We need the piece that ties each front corner of a powered armchair's base frame to the flat strap carrying its castor.

Take the frame's outer corner as datum. Two 25 mm square steel tubes meet there at a right angle, their undersides level. The strap runs fore and aft, and its top face lies 7.9 mm below the tubes. Its hole for an M8 bolt is 42 mm ahead of the corner and 47 mm outboard. The castor's nut, 18.5 mm over its corners, stands on the strap another 34 mm ahead of that hole.

The castor pushes up with 800 N at worst. The strap's overhang and an allowance for bumps bring this to 1.7 kN upward at the bolt. Indoor use. 400 a year.

The gap between strap and tubes is exactly a stock plate, 7.94 mm, so a flat laser-cut piece fills it without bending or packing.

The bolt is 63 mm from the frame's corner, so 1.7 kN bends the plate there with 107 N·m. The plate is 45 mm wide at that section, which gives 225 MPa. That asks for S355 rather than mild steel.

Bending falls toward the bolt, so the outline tapers from a 26 mm radius under the tubes to 15 mm round the bolt. The large end reaches past the tubes' sides, where fillet welds can run. The small end leaves 10.5 mm of steel round the 9 mm hole and stays about 10 mm clear of the castor's nut.

CAD program (build123d, mm):

```python
"""Front foot.

The origin is the middle of the large end, halfway through the plate: 22 mm behind the frame's outer corner and 19 mm inboard of it.
x runs from there to the bolt. FOOT_ROOT and FOOT_TIP are measured forward from the chair's drive axle and outward from its middle; the corner is at (686, 185).
"""

import math
from build123d import *

T8 = 7.94
CLEAR = {3: 3.4, 4: 4.5, 5: 5.5, 6: 6.6, 8: 9, 10: 11}  # clearance holes for metric screws


def polar(centre, radius, angle):
    return centre[0] + radius * math.cos(math.radians(angle)), centre[1] + radius * math.sin(math.radians(angle))


def bearing_of(a, b):
    return math.degrees(math.atan2(b[1] - a[1], b[0] - a[0]))


STRAP_Y = 232
FOOT_ROOT, FOOT_TIP = (664, 166), (728, STRAP_Y)


def lever(a, radius_a, b, radius_b):
    """Two round ends and the tangents between them."""
    way, spread = bearing_of(a, b), math.degrees(math.acos((radius_a - radius_b) / math.dist(a, b)))
    with BuildSketch() as sketch:
        with BuildLine():
            ThreePointArc(polar(a, radius_a, way + spread), polar(a, -radius_a, way), polar(a, radius_a, way - spread))
            Line(polar(a, radius_a, way - spread), polar(b, radius_b, way - spread))
            ThreePointArc(polar(b, radius_b, way - spread), polar(b, radius_b, way), polar(b, radius_b, way + spread))
            Line(polar(b, radius_b, way + spread), polar(a, radius_a, way + spread))
        make_face()
    return sketch.sketch


def plate(shape, thickness, holes=(), windows=()):
    """A flat piece about z = 0. holes: (centre, diameter); windows: (centre, width, height, corner)."""
    with BuildPart() as part:
        with BuildSketch():
            add(shape)
            for centre, diameter in holes:
                with Locations(centre):
                    Circle(diameter / 2, mode=Mode.SUBTRACT)
            for centre, width, height, corner in windows:
                with Locations(centre):
                    RectangleRounded(width, height, corner, mode=Mode.SUBTRACT)
        extrude(amount=thickness / 2, both=True)
    return part.part


tip = (math.dist(FOOT_ROOT, FOOT_TIP), 0)

result = plate(lever((0, 0), 26, tip, 15), T8, [(tip, CLEAR[8])])
```
